A 5 mm steel plate closes one face of a tall, narrow oil chamber. Along one upright edge it is welded only to thin sheet, so oil pressure would bow it outward. Design a stiffener for its inner face, close to that edge.

With the plate's inner face as datum, the chamber is 80 mm deep, and oil must pass between your part and the far side through at least 20 mm. Channels form the chamber's floor and ceiling. Their 4 mm flanges lie against the plate, with free edges 950 mm apart; the inner faces of their webs are 1,022 mm apart.

The stiffener takes the pressure on a 180 mm wide band of plate, at 35 kPa, and can be welded to plate and channels. About 100 mm of plate will work with it. Factor 1.5 against yield. It sits in oil for life. Quantity: 1,200 a year.

The part is a beam 950 mm long, carrying 0.035 × 180 = 6.3 N/mm. As a simple span that is 6.3 × 950² / 8 = 711 Nm.

A flat bar on edge blocks the least oil. At 55 mm deep it leaves 25 mm free. At 8 mm thick its own section modulus is 4,030 mm³, which would mean 176 MPa, too much for S235 at 157. Welded to the plate, with 100 mm of it acting as a flange, the modulus rises to about 7,400 mm³ and the stress falls to 96 MPa.

The ends are stepped. The first 4 mm next to the plate is 948 mm long and fits between the flanges. The rest is 1,020 mm long and reaches behind them. Pressure then pulls the ends onto the flanges, and the welds don't carry the load alone. There is 1 mm of play at each end for fitting.

A channel folded from 4 mm sheet has an inside bend radius of about 4 mm, and square corners behind the flanges would ride on it, holding the bar about 1.4 mm off the plate. So the outer corner of each step, next to the flange, has an 8 mm × 45° chamfer. That leaves about 27 mm of each end bearing on its flange.

The outline is laser cut from 8 mm S235 plate, with no bends.

The model, in CadQuery:

```python
"""Stiffener for the oil chamber, or wing, lying along x with the plate's inner face at y = 0.

Its notched ends hook behind the flanges of the floor and ceiling channels.
"""

import cadquery as cq

WING_LEG = 40
WING_WALL = 4
WING_H = 1030
STIFFENER_T = 8
STIFFENER_W = 55
STIFFENER_PLAY = 1
STIFFENER_BEVEL = 8  # clears the bends inside the channels
FROM_Y = (True, False, True)

stiffener = (
    cq.Workplane("XY")
    .box(WING_H - 2 * (WING_LEG + STIFFENER_PLAY), STIFFENER_W, STIFFENER_T, centered=FROM_Y)
    .union(
        cq.Workplane("XY", origin=(0, WING_WALL, 0))
        .box(
            WING_H - 2 * (WING_WALL + STIFFENER_PLAY),
            STIFFENER_W - WING_WALL,
            STIFFENER_T,
            centered=FROM_Y,
        )
        .edges("|Z and <Y")
        .chamfer(STIFFENER_BEVEL)
    )
)

result = stiffener
```
